An air filter has to hang beside an upright steel partition inside a lifter's cover. Datum is the middle of the filter head's top face. The head is 54 mm square and has two M5 threads, 9 mm deep, on the line toward the partition, 17 mm each side of the middle. The partition's face is 75 mm from the datum and has two M5 threads 20 mm apart, side by side, 22 mm above the head's top. The cover's ceiling is 55 mm above the head. Below the head everything must stay free, since bowl and element are unscrewed by hand from there for washing; allow 5 Nm about the vertical. Filter, elbows and hoses weigh about 0.25 kg. Damp, some vibration from pumps. M5 x 8 screws are in stock for the job. We build 300 lifters a year with one filter each.

The partition's threads lie above the head and the space below must stay free, so an angle that reaches over the top and turns up at the partition fits both. It is laser-cut and folded once from 3 mm galvanised DX51D.

The weight is trivial. The 5 Nm from unscrewing the bowl is what loads it: across screws 20 mm apart it makes 250 N, which M5 takes easily. A 3 mm plate 40 mm wide lies flat in the direction of that twist and is stiff against it. It also leaves 5 mm of an 8 mm screw in the head.

The level leaf ends flush with the head's far side, with 6 mm corner radii. The upright leaf is 32 mm high, well below the ceiling, and leaves 10 mm above its hole centres. All four holes are 5.5 mm, which takes up the tolerance between head and partition.

CAD program (CadQuery, mm):

```python
"""Filter bracket. Origin on the middle of the filter's head."""

import cadquery as cq

SIDES = (-1, 1)
CLEAR = {3: 3.4, 4: 4.5, 5: 5.5, 6: 6.6, 8: 9}  # ISO 273 clearance holes
SPINE_T = 10
FACE = SPINE_T / 2
LINE_X, FILTER_Z, FILTER_W, FILTER_HEAD = 70, 410, 54, 30
FILTER_TOP, FILTER_SCREW_PITCH = FILTER_Z + FILTER_HEAD / 2, 34
BRACKET_T, BRACKET_W, BRACKET_SCREW_PITCH, BRACKET_SCREW_Z = 3, 40, 20, 447

t, root, leg = BRACKET_T, -FACE - LINE_X, 32

result = (
    cq.Workplane("XZ")
    .moveTo(FILTER_W / 2, 0)
    .lineTo(root + 2 * t, 0)
    .tangentArcPoint((root, 2 * t), relative=False)
    .lineTo(root, leg)
    .lineTo(root + t, leg)
    .lineTo(root + t, 2 * t)
    .tangentArcPoint((root + 2 * t, t), relative=False)
    .lineTo(FILTER_W / 2, t)
    .close()
    .extrude(BRACKET_W / 2, both=True)
    .edges("|Z and >X")
    .fillet(6)
    .faces("<Z")
    .workplane(origin=(0, 0, 0))
    .pushPoints([(s * FILTER_SCREW_PITCH / 2, 0) for s in SIDES])
    .hole(CLEAR[5])
    .faces("<X")
    .workplane(origin=(0, 0, 0))
    .pushPoints([(s * BRACKET_SCREW_PITCH / 2, BRACKET_SCREW_Z - FILTER_TOP) for s in SIDES])
    .hole(CLEAR[5])
)
```
